A breaker's closing spring is cut from close-wound stock and has no hooks. A part at each end must grip its last turns and join them to a pin.

- Spring: 7 mm wire, 51 mm outside, 23 turns, of which 19.5 must stay free to work.
- Pull: 200 N discharged, 1,430 N charged, along the spring's axis, 10,000 times.
- Length between the two pins' axes with the spring slack: 211.5 mm.
- Pin: it crosses the spring's axis at a right angle, in a turned boss. The boss is pressed into this part with a seat 22 mm across and 6 mm long, centred on the spring's axis. Beside the seat it has a collar of 25 mm, which the wire must clear.
- The wire must not be bent sharply or scored.
- Indoors, -15 to +40 °C. Each breaker needs two, so 2,400 a year.

A hook bent from this wire would see 32 x 1,430 x 22 / (3.14 x 7³) = 934 MPa in bending. So the wire keeps its coil shape and is screwed through a flat plate that stands in the spring's axis.

Four holes, 22 mm to the left and right in turn, follow the coil over its last 1.75 turns. They rise 9.5 mm a turn. At the stock's own 7 mm, holes of 7.7 mm would run into each other; now 1.8 mm of steel stays between them. The 0.7 mm of play lets the wire pass at its slant, which takes 0.4 mm over the plate's 6 mm.

The last hole lies 35 mm from the pin. Half a turn past it the wire crosses the plate again, on the side of the first and third holes. Slack, its middle is then 35 + 4.75 = 39.75 mm from the pin and its underside 36.25 mm. A straight edge, at 40.8 mm to leave steel over the last hole, would stand 4.55 mm in its way.

So the edge is stepped: it lies 36.05 mm from the pin on that side and 40.8 mm on the other, each 0.2 mm under the slack wire, for its slant. This leaves 1.95 mm of steel over the last hole on each side, where 715 N give 715 x 7.7 / (8 x 1.95²) = 181 MPa in bending; S355 yields at 355.

That steel needs room under the first free turn, which close-wound stock doesn't have. Stock would ride on the edge, and its free turns alone would measure 2 x 35 + 19.5 x 7 = 206.5 mm, 5 mm short. It would pull some 230 N discharged and 1,430 + 5 x 14.7 N/mm = 1,504 N charged, both too much. So the spring's designer is asked for a spring wound to order instead of cut from stock: the same wire and 23 turns, with the last 2.75 at each end open at 9.5 mm. It measures 2 x 35 + 2 x 9.5 + 17.5 x 7 = 211.5 mm slack, with all 19.5 turns free from the start, and gives both pulls as asked.

The wire's end, 18.4 mm from the pin, clears the collar by 18.4 - 3.5 - 12.5 = 2.4 mm. As the spring swings, the wire passes the hanger that holds the upper pin by 0.7 mm. With holes that rise 10 mm a turn, less than 0.2 mm would be left there.

The outline is laser-cut from S355. The wire's holes are drilled, and their edges and the stepped edge tumbled round, so they don't score it. The ring round the boss is 4.5 mm at its thinnest: 715 N on 27 mm² is a mean 26 MPa.

The part in build123d (millimetres):

```python
"""Spring plate. Screwed onto the closing spring's last turns, so that the wire is nowhere bent to a hook."""

import math
from build123d import *

def polar(radius, angle):
    return Vector(radius * math.cos(math.radians(angle)), radius * math.sin(math.radians(angle)))


EYE_T = 6
EYE_R = 15.5
EYE_HALF = 31
BOSS_SEAT = 22
COIL_END, EYE_PITCH, EYE_HOLE, EYE_TURNS = 18.375, 9.5, 7.7, (0.25, 0.75, 1.25, 1.75)  # from a pin to the wire's end; the turns at which the wire passes through the plate
EYE_EDGE = 5.8  # from the last hole on each side to the plate's edge, which lies under the first free turn
CLOSING_SPRING, OPENING_SPRING = (7, 51, 19.5, 174.75), (5, 38, 14, 136)
RETURN_SPRING = (0.8, 8, 26, 35)
HANDLE_SPRING = (1.2, 10, 42, 68)
LATCH_SPRING = (1, 8, 24, 39)
RELEASE_SPRING = (0.6, 8, 26.25, 31)
CLOSING_WIRE, OPENING_WIRE, RETURN_WIRE, LATCH_WIRE, RELEASE_WIRE, HANDLE_WIRE = [sizes[0] for sizes in (CLOSING_SPRING, OPENING_SPRING, RETURN_SPRING, LATCH_SPRING, RELEASE_SPRING, HANDLE_SPRING)]


def outline(points):
    """A polygon; a third number rounds that corner."""
    spots = [p if isinstance(p, Vector) else Vector(p[0], p[1]) for p in points]
    turning = sum(a.cross(b).Z for a, b in zip(spots, spots[1:] + spots[:1]))
    with BuildSketch() as sketch:
        Polygon(*(spots if turning > 0 else spots[::-1]), align=None)
        for point, spot in zip(points, spots):
            if not isinstance(point, Vector) and len(point) == 3:
                fillet(sketch.vertices().sort_by_distance(spot)[0], point[2])
    return sketch.sketch


def rounds(diameter, places):
    with BuildSketch() as sketch:
        with Locations(*places):
            Circle(diameter / 2)
    return sketch.sketch


CUT = Mode.SUBTRACT
COIL_R = (CLOSING_SPRING[1] - CLOSING_WIRE) / 2
EYE_HOLES = [(COIL_R * (-1) ** k, COIL_END + turn * EYE_PITCH) for k, turn in enumerate(EYE_TURNS)]

flank = polar(EYE_R, -36)
right, left = [[(side * flank.X, flank.Y), (side * EYE_HALF, 16, 6), (side * EYE_HALF, hole[1] + EYE_EDGE, 2), (0, hole[1] + EYE_EDGE, 2)]
               for side, hole in zip((1, -1), EYE_HOLES[-2:])]  # the edge steps up over the last hole
with BuildPart() as plate:
    with BuildSketch():
        Circle(EYE_R)
        add(outline(right + left[::-1]))
        Circle(BOSS_SEAT / 2, mode=CUT)
        add(rounds(EYE_HOLE, EYE_HOLES), mode=CUT)
    extrude(amount=EYE_T)

result = plate.part
```
